This is the front half of a mains-powered cabinet controller shedding 2 W. Datum (mm): case centre, y up, z forward from the foot's back.
- Base: 60×76, seam z 16.9, rebate 1.0 in, 1.7 deep. Hooks at y ±23, 4.4 wide, catch outward from x ±27.5 at z 13.7; pockets behind them 10 wide, 1.4 deep, to z 11.2.
- Base's wire plate: 40.4×12.4, centred x −7.5, z 13.9.
- Board top z 10, held down at (−26.7,−14), (±26.7,33).
- Five terminal screws, 3.5 blade: pitch 7.62, centred (−7.5,−30.7), block top z 24.
- Knobs at (16.7,−4.2), (16.7,21.2): flange Ø16.3, seat z 30.4, lug 1.8 wide to radius 6, 265° turn, 20 N, 0.3 N·m.
- Scale rings on z 35.9: legs 5 wide at ±y, radius 10, catching at z 28.9; key 6.4 wide at −y.
- Sensor corner kept apart; boundary (13.7,−38)–(13.7,−20.6), then rising 35°.
- Thumb 50 N; finger-safe; 30,000 yearly.

Heat must leave through the face, yet a thumb must not break it. The vents are 1.3 mm slots between slats 1.3 mm wide and 2 mm thick. The longest slot is about 45 mm, so a rib runs beneath the slats and halves their span to about 22 mm.

The volume pays for a moulding tool, and flame-retardant PC-ABS suits a mains case with snaps. Face, vents and wells form along the pull; two slides form the windows in the four tabs. The tabs are 1.2 mm thick and stay stiff in the base's pockets while the hooks bend.

Each dial has a 16.7 mm well with a 1.5 mm floor that takes the screwdriver's push. A wedge in the floor's hole stops the lug at both ends of 265°. Grooves and a keyway locate the ring.

Five 4.6 mm bores lead the blade to the terminal screws, down to 0.5 mm above the block. Ribs hold the board down, and a partition closes off the sensor's corner.

The part in CadQuery (millimetres):

```python
"""Cover."""

from math import cos, radians, sin, sqrt, tan
import cadquery as cq

WIDTH, LENGTH, CORNER, WALL, DRAFT = 60, 76, 1.5, 2, 0.5
BACK, SEAM, FACE, PANEL = 3.4, 16.9, 34.4, 35.9  # heights from the foot's back
FLOOR, CEILING = BACK + WALL, FACE - WALL
EDGE_CHAMFER = 0.9
LIP, LIP_HIGH, INSIDE_R = 0.9, 1.5, 0.5
FIT, PLAY, CATCH_PLAY = 0.1, 0.2, 0.15  # a side, on what sits and on what runs; behind a snap's catch
PANEL_R, PANEL_FRONT, PANEL_SLOPE = 12.1, -23.4, 18
FACET_AT, FACET_LONG, FACET_DEEP = -5.9, 4.2, 0.1  # along the panel's flank, from the lower dial
VENT, VENT_ANGLE, VENT_PITCH = 1.3, 35, 3.2  # pitch along y
VENT_X, VENT_BACK, VENT_FRONT, VENT_CORNER, VENT_DIAL_R = 25.7, 34.8, -19.1, -22, 16.8  # where the slots end
REAR_ROW, PANEL_ROW, CORNER_ROW = 49.6, 20.2, -32.7  # where each field's first slot crosses x = 0
REAR_VENTS, PANEL_VENTS, BLANK_ROWS, CORNER_VENTS, BACK_NOTCHES = 8, 6, 2, 3, 9
SPINE_X, SPINE_FROM, SPINE_FOOT = -7.5, -25, 26  # rib under the slats
NOTCH_IN, NOTCH_DEEP = 2.2, 6.9
NOTCH_LEFT, NOTCH_RIGHT, NOTCH_BACK, NOTCH_BACK_PITCH = 29.5, -12.9, -23.8, 4.6
POLES, POLE_PITCH, POLE_X, POLE_Y = 5, 7.62, -7.5, -30.7
POLE_SPAN = (POLES - 1) * POLE_PITCH
WIRE_Z = 13.9
DRIVER_D = 4.6
TROUGH = 5.4
PLATE_W = 40.4
PLATE_H = 12.4
PLATE_R = 2
BLOCK_HIGH = 14
DIAL_X = 16.7
DIALS = [(DIAL_X, -4.2), (DIAL_X, 21.2)]
SWEEP = 265
POINTER = 90 - SWEEP / 2  # the clockwise end
KNOB_D = 15.2
LUG = 1.8
WELL_D, WELL_FLOOR, WELL_FOOT, WELL_HOLE = 16.7, PANEL - 5.5, PANEL - 7, 12.6
LEG_W = 5
LEG_R = 10
KEY_W, KEY_R, KEY_DEEP = 6.6, 11.2, 1
STEM_D = 4
BOARD_T = 1.6
BOARD_Z = FLOOR + 3
BOARD_TOP = BOARD_Z + BOARD_T
DRIVER_FOOT = BOARD_TOP + BLOCK_HIGH + 0.5
CLAMPS = [(-26.7, -14), (-26.7, 33), (26.7, 33)]
RIB = 1.4
CLAMP_W = 2.5
PARTITION_X, PARTITION_KNEE = 13.7, -20.6  # walls in the sensor's corner
SNAP_X, SNAP_Y, SNAP_Z = 27.5, 23, SEAM - 3.2  # the tabs' inner face; the catch
TAB_W, TAB_T, TAB_BAR, TAB_LEAD = 9.6, 1.2, 2, 0.4
SNAP_W = 4.4
SNAP_HEAD = 2.6


def level(z):
    return cq.Workplane("XY", origin=(0, 0, z))


def poles(z):
    return level(z).center(POLE_X, POLE_Y).rarray(POLE_PITCH, 1, POLES, 1)


def snaps(z, x):
    return level(z).rarray(2 * x, 2 * SNAP_Y, 2, 2)


def outline(inset=0):
    return (
        cq.Sketch()
        .rect(WIDTH - 2 * inset, LENGTH - 2 * inset)
        .vertices()
        .fillet(max(CORNER - inset, 0.7))
    )


def panel_outline(inset=0):
    """The raised panel wraps both dials and runs off along the vents to the left edge."""
    r, slope, left, front = PANEL_R - inset, tan(radians(VENT_ANGLE)), inset - DIAL_X - PANEL_R, PANEL_FRONT + inset
    low, high = DIALS[0][1] - r / cos(radians(VENT_ANGLE)), DIALS[1][1] + r / cos(radians(VENT_ANGLE))
    points = [
        (left, front),
        (DIAL_X + (front - low) / slope, front),
        (DIAL_X + r, low + r * slope),
        (DIAL_X + r, high + r * slope),
        (left, high + (left - DIAL_X) * slope),
        (left, front),
    ]
    return cq.Sketch().polygon(points).vertices(">X").fillet(r)


def vent_ends():
    """The two end centres of every diagonal slot."""
    a = radians(VENT_ANGLE)

    def before(dial, row):
        off = (dial[1] - row) * cos(a) - dial[0] * sin(a)
        return dial[0] + off * sin(a) - sqrt(VENT_DIAL_R**2 - off**2) * cos(a)

    def rows(first, count, skip=0):
        return [first - (skip + n) * VENT_PITCH for n in range(count)]

    spans = [(row, -VENT_X, (VENT_BACK - row) / tan(a)) for row in rows(REAR_ROW, REAR_VENTS)]
    spans += [(row, -VENT_X, before(DIALS[1], row)) for row in rows(PANEL_ROW, PANEL_VENTS)]
    spans += [(row, (VENT_FRONT - row) / tan(a), before(DIALS[0], row))
              for row in rows(PANEL_ROW, PANEL_VENTS, PANEL_VENTS + BLANK_ROWS)]
    spans += [(row, (VENT_CORNER - row) / tan(a), VENT_X) for row in rows(CORNER_ROW, CORNER_VENTS)]
    return [[(x, row + x * tan(a)) for x in ends] for row, *ends in spans]


def cover_room():
    room = (
        level(SEAM - LIP_HIGH)
        .placeSketch(outline(WALL))
        .extrude(CEILING - SEAM + LIP_HIGH, taper=DRAFT)
        .faces(">Z").edges().fillet(INSIDE_R)
    )
    panel = (
        level(CEILING)
        .placeSketch(panel_outline(WALL))
        .extrude(PANEL - FACE, taper=PANEL_SLOPE)
        .faces(">Z").edges().fillet(INSIDE_R)
    )
    return room.union(panel)


def wells(top, foot, wall=0):
    """A bore that guides the knob, and a groove for each leg of the ring."""
    bores = level(top).pushPoints(DIALS).circle(WELL_D / 2 + wall).extrude(foot - top, taper=DRAFT)
    legs = level(top).pushPoints(DIALS).circle(LEG_R + FIT + wall).extrude(foot - top, taper=DRAFT)
    strip = (
        level(top)
        .center(DIAL_X, 0)
        .rect(LEG_W + 2 * (FIT + wall), 2 * LENGTH)
        .extrude(foot - top, taper=DRAFT)
    )
    return bores.union(legs.intersect(strip))


def partition_outline(z, thick, inset):
    """The wall round the sensor's corner, which has its own vents. It ends inset from the case's outside."""
    a, t = radians(VENT_ANGLE), thick / 2
    right, front = WIDTH / 2 - inset, inset - LENGTH / 2
    middle = PARTITION_KNEE + (right - PARTITION_X) * tan(a)
    bend = radians(135 + VENT_ANGLE / 2)
    return (
        level(z)
        .moveTo(PARTITION_X - t, front)
        .lineTo(PARTITION_X - t, PARTITION_KNEE)
        .threePointArc(
            (PARTITION_X + t * cos(bend), PARTITION_KNEE + t * sin(bend)),
            (PARTITION_X - t * sin(a), PARTITION_KNEE + t * cos(a)),
        )
        .lineTo(right, middle + t / cos(a))
        .lineTo(right, middle - t / cos(a))
        .lineTo(PARTITION_X + t, PARTITION_KNEE + t * tan(a) - t / cos(a))
        .lineTo(PARTITION_X + t, front)
        .close()
        .val()
    )


def partition(top, foot, inset):
    draft = (top - foot) * tan(radians(DRAFT))
    wires = [partition_outline(top, RIB, inset), partition_outline(foot, RIB - 2 * draft, inset + draft)]
    return cq.Workplane(obj=cq.Solid.makeLoft(wires, True))


def edge_notches():
    sides = [(-WIDTH / 2, NOTCH_LEFT - n * VENT_PITCH) for n in range(REAR_VENTS)]
    sides += [(WIDTH / 2, NOTCH_RIGHT - n * VENT_PITCH) for n in range(CORNER_VENTS)]
    back = [(NOTCH_BACK + n * NOTCH_BACK_PITCH, LENGTH / 2) for n in range(BACK_NOTCHES)]
    width = VENT + 0.1
    return (
        level(FACE)
        .pushPoints(sides).slot2D(2 * NOTCH_IN + width, width)
        .pushPoints(back).slot2D(2 * NOTCH_IN + width, width, 90)
        .extrude(-NOTCH_DEEP, taper=1)
        .faces("<Z").edges().fillet(0.5)
    )


def trough():
    r, end = TROUGH / 2, POLE_SPAN / 2
    return (
        level(FACE)
        .center(POLE_X, POLE_Y)
        .moveTo(-end - r, 0)
        .threePointArc((-end - r * sqrt(0.5), -r * sqrt(0.5)), (-end, -r))
        .lineTo(end, -r)
        .threePointArc((end + r * sqrt(0.5), -r * sqrt(0.5)), (end + r, 0))
        .close()
        .revolve(360, (0, 0), (1, 0))
    )


cover = (
    level(SEAM)
    .placeSketch(outline())
    .extrude(FACE - SEAM, taper=DRAFT)
    .faces(">Z").edges().chamfer(EDGE_CHAMFER)
)
cover = cover.union(
    level(FACE)
    .placeSketch(panel_outline())
    .extrude(PANEL - FACE, taper=PANEL_SLOPE)
    .faces(">Z").edges().fillet(0.3)
)
# shallow facet in the panel's flank
flare = (PANEL - FACE) * tan(radians(PANEL_SLOPE))
cover = cover.cut(
    level(PANEL)
    .transformed(rotate=(0, 0, VENT_ANGLE), offset=(*DIALS[0], 0))
    .center(FACET_AT, FACET_DEEP - PANEL_R - WALL / 2)
    .rect(FACET_LONG + 2 * flare, WALL + 2 * flare)
    .extrude(FACE - PANEL, taper=PANEL_SLOPE)
)
# locating lip
cover = cover.union(level(SEAM).placeSketch(outline(WALL - LIP)).extrude(-LIP_HIGH, taper=DRAFT))
cover = cover.cut(cover_room())
# notch over the wire entry plate
cover = cover.cut(
    cq.Workplane("XZ", origin=(POLE_X, -LENGTH / 2, WIRE_Z))
    .placeSketch(cq.Sketch().rect(PLATE_W + 2 * FIT, PLATE_H + 2 * FIT).vertices().fillet(PLATE_R))
    .extrude(-WALL - FIT)
)

# walls of the dial wells
cover = cover.union(wells(FACE, WELL_FOOT, RIB))
# trough floor and screwdriver guides
cover = cover.union(
    level(CEILING)
    .center(POLE_X, POLE_Y)
    .slot2D(POLE_SPAN + TROUGH + 3, TROUGH + 3)
    .extrude(-WALL, taper=PANEL_SLOPE)
)
cover = cover.union(poles(CEILING).circle(DRIVER_D / 2 + 1).extrude(DRIVER_FOOT - CEILING, taper=DRAFT))
# ribs that keep the board down, and the sensor's partition
rib_top, rib_foot, web_foot = PANEL - WALL, BOARD_TOP + FIT, SEAM - LIP_HIGH
cover = cover.union(
    level(rib_top).pushPoints(CLAMPS).rect(CLAMP_W, RIB).extrude(rib_foot - rib_top, taper=DRAFT)
)
cover = cover.union(partition(rib_top, rib_foot, WALL))
# webs that tie them to the walls
cover = cover.union(
    level(rib_top).pushPoints(CLAMPS).rect(CLAMP_W + 0.8, RIB).extrude(web_foot - rib_top, taper=DRAFT)
)
cover = cover.union(partition(rib_top, web_foot, WALL - 0.5))
# four snap tabs and their roots
cover = cover.union(
    snaps(SEAM, SNAP_X + TAB_T / 2)
    .rect(TAB_T, TAB_W)
    .extrude(SNAP_Z - CATCH_PLAY - TAB_BAR - SEAM, taper=DRAFT)
    .faces("<Z").edges("<X or >X").chamfer(TAB_LEAD)
)
spread = (CEILING - SEAM) * tan(radians(DRAFT))
cover = cover.union(
    snaps(CEILING, SNAP_X + TAB_T / 2)
    .rect(TAB_T + 2 * spread, TAB_W + 2 * spread)
    .extrude(SEAM - CEILING, taper=DRAFT)
)
cover = cover.cut(
    snaps(SNAP_Z - CATCH_PLAY, SNAP_X + TAB_T)
    .rect(2 * TAB_T, SNAP_W + 2 * PLAY)
    .extrude(SNAP_HEAD + 0.5)
)

# Edge notches, dial wells, and the trough with its five screwdriver bores.
cover = cover.cut(edge_notches())
cover = cover.cut(trough())
cover = cover.cut(poles(FACE).circle(DRIVER_D / 2).extrude(DRIVER_FOOT - FACE, taper=DRAFT))
cover = cover.cut(wells(PANEL, WELL_FOOT))

# knob seats with end stops
seat_high = WELL_FLOOR - WELL_FOOT
apex = -LUG / 2 / cos(radians(POINTER))
flank_x = WELL_HOLE / 2 * cos(radians(POINTER))
flank_y = apex + WELL_HOLE / 2 * sin(radians(POINTER))
seat = (
    level(WELL_FOOT)
    .circle(WELL_D / 2 + 0.5)
    .circle(WELL_HOLE / 2)
    .extrude(seat_high)
    .cut(
        level(WELL_FOOT)
        .rarray(1, KNOB_D + LEG_W, 1, 2)
        .rect(LEG_W + 2 * FIT, LEG_W)
        .extrude(seat_high)
    )
    .union(
        level(WELL_FOOT)
        .polyline([(0, apex), (-flank_x, flank_y), (-3, -7), (3, -7), (flank_x, flank_y)])
        .close()
        .extrude(seat_high)
    )
    .cut(level(WELL_FOOT).circle(STEM_D / 2 + 1).extrude(seat_high))
)
for x, y in DIALS:
    cover = cover.union(seat.translate((x, y, 0)))

# keyways, whose corners peep from under the rings
cover = cover.cut(
    level(PANEL)
    .pushPoints([(x, y - KEY_R / 2) for x, y in DIALS])
    .rect(KEY_W, KEY_R)
    .extrude(-KEY_DEEP)
)

vents = level(PANEL)
for (x0, y0), (x1, y1) in vent_ends():
    span = abs(x1 - x0) / cos(radians(VENT_ANGLE))
    vents = vents.pushPoints([((x0 + x1) / 2, (y0 + y1) / 2)]).slot2D(span + VENT, VENT, VENT_ANGLE)
cover = cover.cut(vents.extrude(CEILING - PANEL, taper=1))

# spine that bears a thumb on the slats
spine = (
    level(PANEL)
    .center(SPINE_X, SPINE_FROM + LENGTH / 2)
    .rect(RIB, LENGTH)
    .extrude(SPINE_FOOT - PANEL, taper=DRAFT)
    .intersect(cover_room().translate((0, 0, INSIDE_R)))
)
cover = cover.union(spine)

result = cover
```
